When a breaker pole is overloaded, a warm strip must bend and push a trip bar. The strip stands against the flat face of a heater strap, held by two 2 mm rivets at x ±2.3, z 15.25 (x from the pole's centre, z from the panel). Its temperature rises about 100 K at the trip point. An M2 × 12 screw at z 51, locked by a nut 4 across flats, does the pushing and sets the trip. The bar waits 0.6 mm from the screw and lets go after another 1.0 mm, against about 6 N. Magnet legs stand 14 apart beside the strip up to z 21.3. The product uses three, so 300,000 are needed yearly.

Working backwards from the bar, the tip must travel 0.6 + 1.0 mm plus whatever the strip gives under 6 N. I choose TB 20110 strip, 1 thick. From the rivet heads at z 17 to the screw it is 34 long, so at 100 K it bends 20.8e-6 × 100 × 34² / 1 = 2.4 mm. Its stiffness is about 135,000 × 10 × 1³ / (4 × 34³) = 8.6 N/mm, so it gives about 0.7. That makes 2.3 needed of 2.4, and the screw takes up the spread.

The blank is 11 wide at the foot, for two rivets that stop it turning, and tapers toward the screw. One millimetre holds too little M2 thread, so the die draws a collar of 0.65 and taps through both, about four turns. The collar must rise from the low-expansion side: the high-expansion side then lies against the heater strap and the warm strip bends toward the bar. Stamped the other way up, it would bend away and never trip. Stamping suits a flat part at this number.

CAD program (build123d, mm):

```python
"""Bimetal."""

from build123d import *

CUT = Mode.SUBTRACT
PLAY = 0.1
SIDES = (-1, 1)
STRAP_RIVET, HEATER_RIVETS = 2, [(s * 2.3, 15.25) for s in SIDES]
BIMETAL_T = 1
ADJUSTER_D = 2
ADJUSTER_Z = 51


def rounded(*corners, r=0, mode=Mode.ADD):
    """Sketches a polygon with corners of radius r; a third number gives a corner its own."""
    points, bends = [Vector(*tuple(c)[:2]) for c in corners], []
    for before, point, after, corner in zip(points[-1:] + points, points, points[1:] + points, corners):
        radius = corner[2] if isinstance(corner, tuple) and len(corner) == 3 else r
        a, b = (before - point).normalized(), (after - point).normalized()
        run, middle = radius * (a + b).length / (a - b).length, radius * (2 / (a - b).length - 1)
        bends.append([point + a * run, point + (a + b).normalized() * middle, point + b * run] if radius else [point])
    with BuildLine(mode=Mode.PRIVATE) as outline:
        for bend, following in zip(bends, bends[1:] + bends):
            if len(bend) > 1:
                ThreePointArc(*bend)
            Line(bend[-1], following[0])
    make_face(outline.edges(), mode=mode)


def discs(d, *places, mode=CUT):
    with Locations(*places):
        Circle(d / 2, mode=mode)


def both_sides(edge):
    return [*edge, *[(-x, y) for x, y in reversed(edge)]]


with BuildPart() as bimetal:
    with BuildSketch(Plane.XZ):
        edge = [(5.5, 10.5), (5.5, 21), (4.2, ADJUSTER_Z + 4.2)]
        rounded(*both_sides(edge), r=1)
        discs(STRAP_RIVET + PLAY, *HEATER_RIVETS)
        discs(ADJUSTER_D, (0, ADJUSTER_Z))
    extrude(amount=-BIMETAL_T)
    with BuildSketch(Plane.XZ.offset(-BIMETAL_T)):  # drawn collar, M2
        discs(ADJUSTER_D + BIMETAL_T, (0, ADJUSTER_Z), mode=Mode.ADD)
        discs(ADJUSTER_D, (0, ADJUSTER_Z))
    extrude(amount=-0.65)

result = bimetal.part
```
